- Hangs a vacuum frame from the output flange of a wrist reducer and turns it. Datum: the top of the frame's plate; z points up along the axis.
- Reducer flange: at z 54, 104 mm across, with a 40 H7 recess 5 mm deep. Eight M8 threads, 14 mm deep, on an 80 mm circle, the first 22.5 degrees from x.
- Frame plate: 10 mm aluminium with a 50.4 mm centre hole, four 11 mm holes at x ±50, y ±55, and two 8.04 mm dowel holes at y ±72.
- The hub goes on the reducer first; the frame comes later, from below.
- Load: 108 kg hanging, 590 N m of torque at peak in both directions, about 300 N m of tilt.
- Room: stop blocks stand 88 mm from the axis.
- 120 a year, indoors.

The hub is round, so I turn it. Spigot, neck and upper face are cut in one chucking. The hub is then held by its neck in soft jaws, with the upper face against their step, and the lower face and pilot are cut. That makes the two faces parallel and keeps the frame true to the reducer.

Eight M8 screws go up from below, with their heads sunk 26 mm so that the frame plate lies flat. That leaves 28 mm under the heads, and an M8 x 40 gets 12 mm of thread. Tightened to about 16 kN, each head presses on 69 mm² with 230 MPa. That is close to the yield of 6061, so I take 7075-T6.

A 114 mm neck leaves 9.5 mm of wall outside the counterbores. The 170 mm flange passes the stop blocks by 3 mm. It is 17 mm thick and tapped M10 for the frame. Two pressed-in dowels take the torque: 590 / 0.144 = 4.1 kN each. The 50 mm pilot is only there to guide the plate on. The dowels stand out 8 mm, so with a 6 mm pilot they would meet the plate first. I make it 9 mm long: it enters 1 mm before them and still ends inside the 10 mm plate.

The model, in build123d:

```python
"""Wrist hub."""

import math
from build123d import *

CLEAR = {4: 4.5, 5: 5.5, 6: 6.6, 8: 9, 10: 11, 12: 13.5, 16: 17.5}
COUNTERBORE = {6: 11, 8: 15}
LEAD_IN = 0.5
DOWEL_GRIP = 0.03
CYCLOID_CIRCLE = 145
CYCLOID_SCREWS = 8
OUTPUT_FACE = 26
OUTPUT_CIRCLE = 80
OUTPUT_RECESS = (40, 5)
DOWEL_D = 8
WRIST_T = 20
CHEEK_H = 260
BASE_TOP = -WRIST_T - CHEEK_H
FRAME_Z = -360  # top of the frame's plate, counted like BASE_TOP from the lower end of the arm above the wrist; the hub itself is drawn with z = 0 there
HUB_FLANGE_D, HUB_FLANGE_T, HUB_NECK_D, HUB_SPIGOT_H, HUB_PILOT_D, HUB_PILOT_H = 170, 17, 114, 4, 50, 9  # the pilot enters the plate before the dowels, which stand out 8
HUB_H, HUB_SINK, HUB_SCREWS, HUB_DOWEL_Y, HUB_PLAY = BASE_TOP - OUTPUT_FACE - FRAME_Z, 26, (100, 110), 72, 0.02
UP, DOWN = (Align.CENTER, Align.CENTER, Align.MIN), (Align.CENTER, Align.CENTER, Align.MAX)
PX = Vector(1, 0, 0)
PZ = Vector(0, 0, 1)


def corners(w, h, centre=(0, 0)):
    return [(centre[0] + i * w / 2, centre[1] + j * h / 2) for i, j in ((-1, -1), (1, -1), (1, 1), (-1, 1))]


def ring(diameter, count, start=0):
    turns = (math.radians(start + 360 * k / count) for k in range(count))
    return [(diameter / 2 * math.cos(t), diameter / 2 * math.sin(t)) for t in turns]


def at(origin=(0, 0, 0), z=PZ, x=PX):
    """A place, by its origin and the ways that its z and x point."""
    return Plane(origin, x_dir=x, z_dir=z).location


def level(z):
    return Pos(0, 0, z)


CYCLOID_HOLES, OUTPUT_HOLES = (ring(circle, CYCLOID_SCREWS, 180 / CYCLOID_SCREWS) for circle in (CYCLOID_CIRCLE, OUTPUT_CIRCLE))
HUB_DOWELS = [(0, -HUB_DOWEL_Y), (0, HUB_DOWEL_Y)]


def holes(on, spots, d, depth):
    with Locations(on), Locations(*spots):
        Cylinder(d / 2, depth, align=DOWN, mode=Mode.SUBTRACT)


def counterbores(on, spots, d, sink, depth):
    holes(on, spots, CLEAR[d], depth)
    holes(on, spots, COUNTERBORE[d], sink)


def disc(d, z0, z1, mode=Mode.ADD):
    with Locations((0, 0, min(z0, z1))):
        Cylinder(d / 2, abs(z1 - z0), align=UP, mode=mode)


def circles(part, d):
    return [e for e in part.edges().filter_by(GeomType.CIRCLE) if abs(2 * e.radius - d) < 1e-4]


with BuildPart() as hub:
    disc(HUB_PILOT_D, -HUB_PILOT_H, 0)
    disc(HUB_FLANGE_D, 0, HUB_FLANGE_T)
    disc(HUB_NECK_D, HUB_FLANGE_T, HUB_H)
    disc(OUTPUT_RECESS[0] - HUB_PLAY, HUB_H, HUB_H + HUB_SPIGOT_H)
    ends = hub.edges().filter_by(GeomType.CIRCLE).group_by(Axis.Z)
    chamfer([*ends[0], *ends[-1], *circles(hub, HUB_FLANGE_D)], LEAD_IN)
    counterbores(at(z=-PZ), OUTPUT_HOLES, 8, HUB_SINK, HUB_H)
    holes(level(HUB_FLANGE_T), corners(*HUB_SCREWS), 10, HUB_FLANGE_T)
    holes(level(HUB_FLANGE_T), HUB_DOWELS, DOWEL_D - DOWEL_GRIP, HUB_FLANGE_T)

result = hub.part
```
